This part mounts a 1.8 kW motor on its machine and carries the front bearing. The datum is the mounting face, with distances rearward; x is to the right as seen from the front, y up.

- Machine: 130 mm square face, pilot 110 h7 and 6 mm high, four 9 mm holes on a 145 mm circle at 45 degrees. Nothing else may stand out of the face beyond the pilot.
- Bearing: 62 mm outside, from 0 to 16 mm. A sleeve just under 42 mm must reach its inner ring from the front.
- A plate behind the bearing clamps the outer ring with four M3 x 20 screws from the front, on a 72 mm circle at 45 degrees.
- Motor frame: end face at 19 mm, bore 118.5 mm and 5.3 mm deep to the stator's iron, sealed by a 114 x 1.5 mm O-ring. Four M6 x 25 screws from the front at (33, 59.5) and quarter turns.
- Coil heads: radius 41.3 to 56 mm, up to 10.8 mm from the datum.
- Loads: 1,540 N radial and 550 N axial at the bearing; 28.7 N m.
- Sealed to IP67, except at the shaft opening, which has no lip seal and must be kept from water. 20,000 a year.

The cavity for the coil heads, the ribs and the pockets would be slow to mill, so the flange is die-cast in A380 and turned only where it fits something. The 12 mm plate is cored from the mounting face between 2.8 mm walls, which avoids thick, porous metal.

A hub reaches back inside the coil heads and holds the bearing, with eight ribs round it. The bearing stops on a 4 mm wide shoulder. In front of that, a 3 mm wall leaves the 42 mm opening for the sleeve. The hub ends at 15.75 mm, 0.25 mm short of the bearing, so the plate always clamps the ring.

The M3 heads sit in 6.5 mm counterbores inside the pilot, on flat seats for sealing washers. Notches 8 mm deep take the M6 heads and 1.6 mm washers, 0.4 mm below the face. The spigot is 5 mm long, with an O-ring groove 2 mm wide.

The model, in CadQuery:

```python
"""Front flange. z = 0 is the mounting face and +z points forward, so the brief's rearward distances are negative z."""

import math
import cadquery as cq

FLANGE, FLANGE_T, FLANGE_OVER_CORNERS = 130, 12, 165
PILOT_D, PILOT_H = 110, 6
MOUNT_PCD, MOUNT_D = 145, 9
POCKET_WALL, POCKET_R, CORNER_CORE_AT = 2.8, 58.6, (45.5, 59.5)
DRAFT = 1
CORE_DRAFT = 3
STOCK = 0.4                                    # left on faces that are machined
LEAD_IN = 0.5
COLLAR_T = 7
SKIN_R = 63
BOSS_IN, BOSS_OUT, CREST = 27, 38, 64.5        # a boss's two flanks and its crest, from the centre planes
SHOULDER_W, SHOULDER_H = 2, 61.5               # the step on its inner flank
BOSS_BLENDS = (1, 3)
PROUD = 0.4                                    # the castings stand this much outside the frame
SCREW_AT = (33, 59.5)                          # one body screw; the others follow at quarter turns
FRONT_REGISTER = 118.5
SPIGOT_L, SPIGOT_PLAY = 5, 0.04
ORING_ROOM = 1.2
ORING_GROOVE_W, ORING_AT = 2, 2.3
NOTCH_W, NOTCH_OUT, NOTCH_DEEP = 12.5, 1.2, 8  # the notch's outer flank lies 1.2 further out than if centred on its screw, the inner one 0.6
NOTCH_X, NOTCH_Y = SCREW_AT[0] + NOTCH_OUT / 2, SCREW_AT[1] - 5.6
FRONT_BEARING = (30, 62, 16)
HUB_R = 35
FRONT_WALL = 3
FRONT_OPENING = 42                             # passes the sleeve that presses on the inner ring, and the circlip
RETAINER_PCD = 72
RETAINER_NIP = 0.25                            # the hub ends this much short of the outer ring, so that the retainer always clamps it
RETAINER_CBORE = 6.5
ROOM_R = 56.3
Z_FRAME = -FLANGE_T - COLLAR_T
Z_FRONT_BEARING = -FRONT_BEARING[2]
Z_FRONT_HUB = Z_FRONT_BEARING + RETAINER_NIP


def slope(length, degrees):
    return length * math.tan(math.radians(degrees))


def polar(r, degrees):
    return r * math.cos(math.radians(degrees)), r * math.sin(math.radians(degrees))


def circle_of(pcd, count, start):
    return [polar(pcd / 2, start + 360 * k / count) for k in range(count)]


def quarters(x, y):
    return [(x, y), (-y, x), (-x, -y), (y, -x)]


BODY_SCREWS = quarters(*SCREW_AT)
DOWEL_AT = (-SCREW_AT[0], SCREW_AT[1])
MOUNT_HOLES = circle_of(MOUNT_PCD, 4, 45)
RETAINER_SCREWS = circle_of(RETAINER_PCD, 4, 45)


def figure(corners):
    """A closed figure through corners (x, y), or (x, y, radius) where they are rounded."""
    points = [c[:2] for c in corners]
    sketch = cq.Sketch().polygon(points + points[:1])
    for x, y, radius in (c for c in corners if len(c) == 3):
        sketch = sketch.reset().vertices(cq.selectors.NearestToPointSelector((x, y, 0))).fillet(radius)
    return sketch.reset()


def revolved(corners):
    """Half a section (r, z), revolved about the axis."""
    return cq.Workplane("XZ").placeSketch(figure(corners)).revolve(360, (0, 0, 0), (0, 1, 0))


def drafted(sketch, z, height, draft):
    """The solids that stand on a sketch at z, or hang from it if the height is negative; they narrow by the draft."""
    solids = []
    for face in sketch.reset().faces().vals():
        foot = face.outerWire().moved(cq.Location((0, 0, z)))
        end = foot.offset2D(-slope(abs(height), draft), "intersection")[0].moved(cq.Location((0, 0, height)))
        solids.append(cq.Solid.makeLoft([foot, end]))
    return cq.Workplane("XY").newObject(solids)


def placed(solid, places, z):
    """Copies of a solid at places (x, y), all at height z."""
    return cq.Workplane("XY", origin=(0, 0, z)).pushPoints(places).eachpoint(solid)


CLEAR = {2.5: 2.9, 3: 3.4, 4: 4.5, 6: 6.6}


def cored_lead(d, depth):
    """The tapered pin, below z = 0, that leaves stock for a drill of diameter d."""
    return cq.Solid.makeCone(d / 2 - 0.3, d / 2 - 0.3 - slope(depth, CORE_DRAFT), depth,
                             cq.Vector(0, 0, 0), cq.Vector(0, 0, -1))


def body_outline(grow=0.0, crest=CREST):
    """The motor frame's outline, which the flange's collar follows: the skin and its eight stepped bosses, blended into it."""
    skin, inner, outer, step = SKIN_R + grow, BOSS_IN - grow, BOSS_OUT + grow, SHOULDER_H + grow
    flank, (small, large) = inner - SHOULDER_W, BOSS_BLENDS
    # Centres of the blends
    near, far = (cq.Vector(x, math.sqrt((skin + blend) ** 2 - x ** 2)) for x, blend in ((flank - small, small), (outer + large, large)))
    foot, toe = near.normalized() * skin, far.normalized() * skin
    across = cq.Vector(1, 0)
    near_mid = near + (across - near.normalized()).normalized() * small
    far_mid = far - (across + far.normalized()).normalized() * large
    right = [(toe.x, toe.y), (far_mid.x, far_mid.y), (outer, far.y), (outer, crest), (inner, crest),
             (inner, step), (flank, step), (flank, near.y), (near_mid.x, near_mid.y), (foot.x, foot.y)]
    left = [(-x, y) for x, y in reversed(right)]
    outline = cq.Workplane("XY").moveTo(*right[0])
    for turn in range(4):
        for boss, on_skin, following in ((right, (0, skin), left[0]), (left, polar(skin, 135), quarters(*right[0])[1])):
            p = [quarters(*point)[turn] for point in (*boss, on_skin, following)]
            outline = outline.threePointArc(p[1], p[2])
            for corner in p[3:8]:
                outline = outline.lineTo(*corner)
            outline = outline.threePointArc(p[8], p[9]).threePointArc(p[10], p[11])
    face = cq.Face.makeFromWires(outline.close().val())
    corners = [v for v in face.Vertices() if max(abs(v.X), abs(v.Y)) > step - 0.01]
    return cq.Sketch().face(face.fillet2D(0.7, corners).outerWire())


PORTS = BODY_SCREWS + quarters(*DOWEL_AT)


def spigot_cut(register, face, way):
    """(r, z) of a turned spigot with its O-ring groove, from the joint face outward; way: the side it stands on."""
    r, floor = (register - SPIGOT_PLAY) / 2, register / 2 - ORING_ROOM
    near, far = ORING_AT - ORING_GROOVE_W / 2, ORING_AT + ORING_GROOVE_W / 2
    steps = [(r, 0), (r, near), (floor, near), (floor, far), (r, far), (r, SPIGOT_L - LEAD_IN), (r - 0.3, SPIGOT_L)]
    return [(x, face + way * z) for x, z in steps]


def cast_spigot(register, face, way):
    r, end = (register - SPIGOT_PLAY) / 2 + STOCK, face + way * (SPIGOT_L + STOCK)
    foot = face + way * STOCK
    return revolved([(0, face), (r + 1.2, face), (r + 1.2, foot), (r + slope(SPIGOT_L, CORE_DRAFT), foot, 0.8), (r, end), (0, end)])


FRONT_SHOULDER_R = FRONT_BEARING[1] / 2 - 4
FLANGE_CORNER_R = (FLANGE * math.sqrt(2) - FLANGE_OVER_CORNERS) / (2 * math.sqrt(2) - 2)


def flange_pockets():
    """They core out the plate from the mounting face, between the rim, the notches and the bolts' bosses"""
    notch_x, notch_y = NOTCH_X - NOTCH_W / 2 - POCKET_WALL, NOTCH_Y - POCKET_WALL
    sketch = (
        cq.Sketch()
        .rect(FLANGE - 2 * POCKET_WALL, FLANGE - 2 * POCKET_WALL)
        .vertices().fillet(FLANGE_CORNER_R - POCKET_WALL).reset()
        .circle(POCKET_R, mode="s")
        .push(MOUNT_HOLES).circle(MOUNT_D / 2 + POCKET_WALL + 0.5, mode="s").reset()
        .rect(2 * FLANGE, POCKET_WALL + 1, angle=45, mode="s")
        .rect(2 * FLANGE, POCKET_WALL + 1, angle=135, mode="s")
        .push(quarters(notch_x + FLANGE / 2, notch_y + FLANGE / 2)).rect(FLANGE, FLANGE, mode="s").reset()
        .clean()
    )
    pockets = cq.Sketch()
    for face in sketch.faces().vals():
        for shrunk in face.outerWire().offset2D(-1.2):
            for rounded in shrunk.offset2D(1.2):
                pockets = pockets.face(rounded)
    return pockets


def retainer_leads():
    """Cored leads of the retainer screws' counterbores."""
    return placed(cored_lead(RETAINER_CBORE, PILOT_H - STOCK), RETAINER_SCREWS, PILOT_H)


def boss_cores(places, z):
    """Pockets that core out the bosses from a joint face"""
    cores = cq.Sketch()
    for x, y in places:
        upright = abs(y) > abs(x)
        centre = (x, y - math.copysign(1.7, y)) if upright else (x - math.copysign(1.7, x), y)
        cores = cores.push([centre]).slot(9.4 - 5.8, 5.8, angle=90 if upright else 0)
    return drafted(cores, z, COLLAR_T + STOCK, CORE_DRAFT)


def flange_casting():
    """The front flange as it leaves the die, which parts at the back of the plate."""
    floor, hub_end, back = PILOT_H - FRONT_WALL, Z_FRONT_HUB - STOCK, Z_FRAME - SPIGOT_L - 1
    pilot, bore = PILOT_D / 2 + STOCK, FRONT_BEARING[1] / 2 - 0.3
    plate = cq.Sketch().rect(FLANGE, FLANGE).vertices().fillet(FLANGE_CORNER_R)
    flange = (
        drafted(plate, -FLANGE_T, FLANGE_T + STOCK, DRAFT)
        .union(drafted(body_outline(PROUD, FLANGE / 2), -FLANGE_T, -(COLLAR_T + STOCK), DRAFT))
        .union(revolved([(0, 0), (pilot + slope(PILOT_H, CORE_DRAFT), 0), (pilot, PILOT_H), (0, PILOT_H)]))
        .union(cast_spigot(FRONT_REGISTER, Z_FRAME, -1))
    )
    # Room for the coil heads, with the bearing's hub, eight ribs and four screw bosses
    flange = flange.cut(revolved([(0, back), (ROOM_R + 0.2, back), (ROOM_R - 0.6, -4, 2), (51.2, -4, 1.5), (50.8, floor, 2),
                                  (HUB_R + 1, floor, 2), (HUB_R, hub_end), (0, hub_end)]))
    ribs = cq.Sketch().parray(44, 0, 360, 8).rect(27, 2.4)
    rib_roots = cq.Sketch().parray(42.5, 0, 360, 8).rect(19, 2.4 + 2 * slope(9.5, 2))
    flange = (
        flange
        .union(drafted(ribs, -10, 9.5, -2))
        .union(drafted(rib_roots, -0.5, floor + 1, -2))
        .union(placed(cq.Solid.makeCone(3.6, 4.5, floor + 0.5 - hub_end), RETAINER_SCREWS, hub_end))
    )
    flange = flange.cut(revolved([(0, back), (bore + slope(-back + hub_end, 2), back), (bore, hub_end), (bore - 0.5, -STOCK, 0.8), (FRONT_SHOULDER_R, -STOCK),
                                  (FRONT_SHOULDER_R - 0.3, floor, 1), (FRONT_OPENING / 2 - 0.4, floor), (FRONT_OPENING / 2 - 0.7, PILOT_H), (0, PILOT_H)]))
    # Notches for the heads of the body screws
    x, y = NOTCH_X, NOTCH_Y
    notch = figure([(x - NOTCH_W / 2, y, 4), (x + NOTCH_W / 2 + NOTCH_OUT / 2, y, 4), (x + NOTCH_W / 2 + NOTCH_OUT / 2, FLANGE), (x - NOTCH_W / 2, FLANGE)])
    notch = drafted(notch, -NOTCH_DEEP, NOTCH_DEEP + STOCK, -2)
    for k in range(4):
        flange = flange.cut(notch.rotate((0, 0, 0), (0, 0, 1), 90 * k))
    return (
        flange
        .cut(drafted(flange_pockets(), STOCK, -(FLANGE_T - POCKET_WALL + STOCK), CORE_DRAFT))
        .cut(placed(cored_lead(5, FLANGE_T - POCKET_WALL + STOCK), quarters(*CORNER_CORE_AT), STOCK))
        .cut(retainer_leads())
        .cut(boss_cores(PORTS, Z_FRAME - STOCK))
        .cut(placed(cq.Solid.makeCone(MOUNT_D / 2 - 0.9, MOUNT_D / 2 - 0.3, FLANGE_T + STOCK), MOUNT_HOLES, -FLANGE_T))
    )


bore, pilot, back, spigot = FRONT_BEARING[1] / 2, PILOT_D / 2, Z_FRAME - 10, spigot_cut(FRONT_REGISTER, Z_FRAME, -1)
flange = flange_casting()
# Pilot and mounting face
flange = flange.cut(revolved([(pilot - LEAD_IN, PILOT_H), (pilot, PILOT_H - LEAD_IN), (pilot, 0), (FLANGE, 0), (FLANGE, PILOT_H)]))
# Joint face and spigot
flange = flange.cut(revolved([(FLANGE, Z_FRAME), *spigot, (50, Z_FRAME - SPIGOT_L), (50, back), (FLANGE, back)]))
# Hub face, bearing seat and shaft opening
flange = flange.cut(revolved([(0, back), (42, back), (42, Z_FRONT_HUB), (bore + LEAD_IN, Z_FRONT_HUB), (bore, Z_FRONT_HUB + LEAD_IN), (bore, 0),
                              (FRONT_OPENING / 2, 0), (FRONT_OPENING / 2, PILOT_H), (0, PILOT_H)]))
flange = (
    flange.copyWorkplane(cq.Workplane("XY", origin=(0, 0, PILOT_H)))
    .pushPoints(MOUNT_HOLES).hole(MOUNT_D)
    .pushPoints(BODY_SCREWS).hole(CLEAR[6])
    .pushPoints(RETAINER_SCREWS).cboreHole(CLEAR[3], RETAINER_CBORE, PILOT_H)
)

result = flange
```
